On top of a small aircraft's hull, a removable hatch meets a fixed deck. Both are 2 mm plates, and their ends need something to be screwed to. Design the crosspiece under that joint.

- Datum: the joint line, the hull's centre and the plates' underside.
- The hull's opening is 71 mm wide. Beyond it, ledges 1.2 mm thick run out to side walls 89.6 mm apart. Their tops are level with the plates' underside. From 5 mm below it the walls curve in toward the ledges, with a radius of 5.8 mm.
- M2 screws come down 4 mm before and behind the joint, 32 mm to each side. The hatch's pair is undone at every charge.
- The ledges have 1.55 mm locating holes on the joint line, 37.25 mm from the centre.
- Cables run beside the walls from 5 mm below the datum, and a 4 mm lead runs 35.5 mm left of the centre, with its top 8 mm below the datum; elsewhere 10 mm of depth is free.
- A thumb presses on the joint with 30 N.
- Yearly need: 200.

The hatch's screws are undone at every charge, so they need metal threads. The bar has four 3 mm holes, 5.5 mm deep, for M2 inserts. They sit in bosses 7 mm deep, which clear the 4 mm lead by 1 mm, while the rest is only 4 mm deep and stays above the cables.

Sintered PA12 gives the stepped section without a tool. The middle fills the opening up to the plates. The ends reach under the ledges, with 0.15 mm all round for adhesive and small lead-ins for sliding it in.

The bar is 16 mm long, enough for both screw rows. A 30 N push at mid-span makes 30 × 71 / 4 = 530 N mm. Over a modulus of 43 mm³ that is 12 MPa, which PA12 bears easily.

Two dowel holes fix its place from the ledges' own holes, so the screw rows do not depend on how far it was pushed in. Insert and dowel holes are reamed in one jig.

The part in build123d (millimetres):

```python
"""Deck bar. It lies under the joint of hatch and deck. The joint line is at x = 0, and the plates' underside at z = 85."""

from build123d import *

HALF, BELLY, DECK, CORNER = 46, 35, 87, 7
HULL_WALL = 1.2
BOND = 0.15
BAND_LEAD_IN = 0.5
DECK_T = 2
DECK_HALF = 39
OPENING_HALF = 35.5
RAIL_Y = 37.5
RAIL_W = 1.5
RAIL_TOP = 38.5
LID_SCREW_Y = 32
LID_BOSS = 7
BAR_T = 4
FRAME_L = 16
FRAME_ROW = 4
DECK_DOWEL_HOLE = 1.55
DECK_DOWEL_Y = (OPENING_HALF + DECK_HALF) / 2
INSERT_HOLE, INSERT_DEEP = 3, 5.5
DOWN = (Align.CENTER, Align.CENTER, Align.MAX)


def body_section(inset=0.0):
    with BuildSketch() as sketch:
        with Locations((0, (BELLY + DECK) / 2)):
            RectangleRounded(2 * (HALF - inset), DECK - BELLY - 2 * inset, CORNER - inset)
    return sketch.sketch


def hull_room(play=0.0):
    """The inside of the hull up to the deck, with its ledges and tray rails."""
    ledge = DECK - DECK_T
    with BuildSketch() as sketch:
        add(body_section(HULL_WALL + play))
        with Locations((0, ledge - HULL_WALL - play)):
            Rectangle(2 * HALF, 10, align=(Align.CENTER, Align.MIN), mode=Mode.SUBTRACT)
        with Locations((0, ledge)):
            Rectangle(2 * (OPENING_HALF - play), 10, align=(Align.CENTER, Align.MAX))
        with Locations((-RAIL_Y, RAIL_TOP + play), (RAIL_Y, RAIL_TOP + play)):
            Rectangle(RAIL_W + 2 * play, 10, align=(Align.CENTER, Align.MAX), mode=Mode.SUBTRACT)
    return sketch.sketch


def hull_plug(back, front, leads=(True, True)):
    """A form that slides into the hull and is bonded there, with a lead-in at its back end, its front end or both."""
    rows = [(back, BAND_LEAD_IN), (back + 1, 0)] if leads[0] else [(back, 0)]
    rows += [(front - 1, 0), (front, BAND_LEAD_IN)] if leads[1] else [(front, 0)]
    with BuildPart() as plug:
        for x, less in rows:
            with BuildSketch(Plane.YZ.offset(x)):
                add(hull_room(BOND + less))
        loft(ruled=True)
    return plug.part


def lid_bosses(x, length):
    """Two bosses, one at each side of the hull's opening."""
    with BuildPart() as bosses:
        with Locations(*[(x, side * (OPENING_HALF - BOND - LID_BOSS / 2), DECK - DECK_T) for side in (-1, 1)]):
            Box(length, LID_BOSS, LID_BOSS, align=DOWN)
    return bosses.part


def insert_holes(screw_xs):
    """The holes for the M2 inserts under deck and hatch."""
    with BuildPart() as holes:
        with Locations(*[(x, y, DECK - DECK_T) for x, y in lid_screws(screw_xs)]):
            Cylinder(INSERT_HOLE / 2, INSERT_DEEP, align=DOWN)
    return holes.part


def on_ledge(xs, sides=(-1, 1)):
    """The places of the deck dowels, which lie sunk in the hull's ledge under the deck."""
    return [Pos(x, side * DECK_DOWEL_Y, DECK - DECK_T) for x in xs for side in sides]


def lid_screws(xs):
    return [(x, side * LID_SCREW_Y) for x in xs for side in (-1, 1)]


with BuildPart() as bar:
    add(hull_plug(-FRAME_L / 2, FRAME_L / 2))
    split(bisect_by=Plane.XY.offset(DECK - DECK_T - BAR_T))
    add(lid_bosses(0, FRAME_L))
    add(insert_holes([-FRAME_ROW, FRAME_ROW]), mode=Mode.SUBTRACT)
    with Locations(*on_ledge([0])):
        Hole(DECK_DOWEL_HOLE / 2, LID_BOSS)

result = bar.part
```
